Two M8 bolts, 19.5 mm either side of a 10 mm valve stem, pull this flange down onto a gland whose head is a sphere of 10 mm radius. Taking the sphere's centre as datum, the bolts end 24.6 mm above it and carry nuts 6.8 mm high, and the bonnet's floor is 0.4 mm below it, coming 6 mm closer as the packing wears; yoke arms stand 30 mm apart on either side of the line of bolts. Each bolt pulls 2.45 kN, the flange must be able to rock 4 degrees without touching the stem, and it lifts off when the packing is renewed. The valves are stored dry before fitting, and 20,000 flanges are made a year.

Bending between the bolts decides the shape. The gland carries the load on a 14 mm circle, so the moment at the middle is 2,450 N x (19.5 - 4.5) mm = 36.8 N m. A flat 6 mm plate would be weak there, where the stem hole also cuts it, so a bellied pad makes the middle 10.5 mm deep. With a section modulus of about 236 mm³ the stress is 156 MPa.

That varying depth suits a flat drop forging in S355, with 5 degrees of draft, drilled afterwards and phosphated for the store. It is 28 mm wide, 1 mm a side clear of the arms.

A 45 degree countersink, 16 mm wide, sits on the sphere. The stem hole is 12.5 mm: at 4 degrees the top edge, 16.6 mm above the centre, moves 1.16 mm of the 1.25 mm free. The bolt holes are 9 mm. The flange starts to yield near 9 N m a nut, against the 4 N m needed.

The part in CadQuery (millimetres):

```python
"""Gland flange. Heights (_z) are measured from the axis of the valve's pipe; the centre of the gland's sphere is at z = 82.86."""

import cadquery as cq

draft = 5
pin_x = 19.5
flange_z, flange_rim_z, flange_top_z = 89, 93.5, 99.5
flange_w, flange_end_r = 28, 9.2  # the width lies between the arms
pad_l, pad_step, belly_r = 45, 0.4, 90  # the pad bellies 2 deeper at the middle, where the bolts bend it most
flange_bore_d, flange_seat_d, flange_seat_slope, bolt_hole_d = 12.5, 16, 45, 9  # the flange can rock 4 degrees clear of the stem


def flange_form():
    """The gland flange as forged: an oval plate, with a bellied pad under its middle."""
    half_t, waist, pad_r = (flange_top_z - flange_rim_z) / 2, flange_w / 2 - flange_end_r, flange_end_r - pad_step
    mid = (0, 0, flange_rim_z + half_t)
    belly = (
        cq.Workplane("XZ", origin=(0, flange_w / 2, flange_z + belly_r))
        .circle(belly_r)
        .extrude(flange_w)
    )
    pad = (
        cq.Workplane("XY", origin=mid)
        .polyline([(pad_r - pad_l / 2, 0), (0, -waist), (pad_l / 2 - pad_r, 0), (0, waist)])
        .close()
        .offset2D(pad_r)
        .extrude(flange_z - flange_top_z, taper=draft)
        .intersect(belly)
        .faces("<Z")
        .edges()
        .fillet(1)
    )
    form = (
        cq.Workplane("XY", origin=mid)
        .polyline([(-pin_x, 0), (0, -waist), (pin_x, 0), (0, waist)])
        .close()
        .offset2D(flange_end_r)
        .extrude(half_t, taper=draft)
        .mirror("XY", mid, union=True)
        .faces("|Z")
        .edges()
        .fillet(1.2)
    )
    return form.union(pad)


flange = (
    flange_form()
    .copyWorkplane(cq.Workplane("YX", origin=(0, 0, flange_z)))
    .pushPoints([(0, 0)])
    .cskHole(flange_bore_d, flange_seat_d, 180 - 2 * flange_seat_slope)
    .copyWorkplane(cq.Workplane("XY", origin=(0, 0, flange_top_z)))
    .pushPoints([(pin_x, 0), (-pin_x, 0)])
    .hole(bolt_hole_d)
)

result = flange
```
